The blower of a robot vacuum blows straight at the slotted side wall, which is loud and stirs up dust beside the robot. Put something in the jet that breaks it up but lets the air out.

Measured from the robot's centre at floor level, with x to the left and y to the rear, the nozzle ends at x 133 and spans y 62 to 78 and z 15 to 41. The side wall's inner face is a cylinder of 161 mm radius. Its slots cover y 40 to 84 and z 25 to 64; 40% of that area is open, the rest is bars. The floor inside is at z 12, the deck above at z 72.

Even fully blocked, the jet pushes with no more than 2.2 N. The air is filtered and warm. One per robot, 200,000 a year.

The jet needs a soft face that absorbs sound, with open ways round it. A flat piece of foam, cut from 4 mm sheet on a steel-rule die, does that without a mould.

It measures 30 × 33 mm. Standing on the floor at z 12, it reaches z 45, so it covers the nozzle's height with 4 mm to spare above. The remaining 27 mm under the deck stays open for air, and the lowest 19 mm of it has slots.

I set it square to the radius at 22.5° behind the x axis, with its inner face 155.5 mm from the centre. That radius meets it 10 mm from its front end. There it spans y 50 to 78 and covers the whole nozzle, with 12 mm to spare in front. The slant turns the air forward, where the sheet leaves the first 10 mm of the slots free.

The outer corners at the rear end lie at a radius of 160.8 mm, so the flat sheet just fits inside the curved wall. Its 1 mm corner radii suit the die. It is glued by its lower edge.

The air sets the sheet's size. It stands within 1.5 mm of the wall, so it shuts the slots behind it: 28 × 20 mm of the 44 × 39 mm. That leaves about 1,160 mm², of which 40%, or 460 mm², is open: a tenth more than the nozzle's 16 × 26 = 416 mm². A sheet of 40 × 46 mm, 10 mm longer in front and 13 mm higher, would cover 37 × 33 mm of the slots and leave only 200 mm² open, half of the nozzle.

CAD program (CadQuery, mm):

```python
"""Muffler, drawn flat: x runs along the sheet toward the rear from the radius to which it is square, y is the robot's z, and z points outward from the inner face."""

import cadquery as cq

FLOOR = 12

thick = 4

result = (
    cq.Workplane("XY", origin=(-10, FLOOR, 0))
    .rect(30, 33, centered=False)  # leaves slots free above and in front
    .extrude(thick)
    .edges("|Z")
    .fillet(1)
)
```
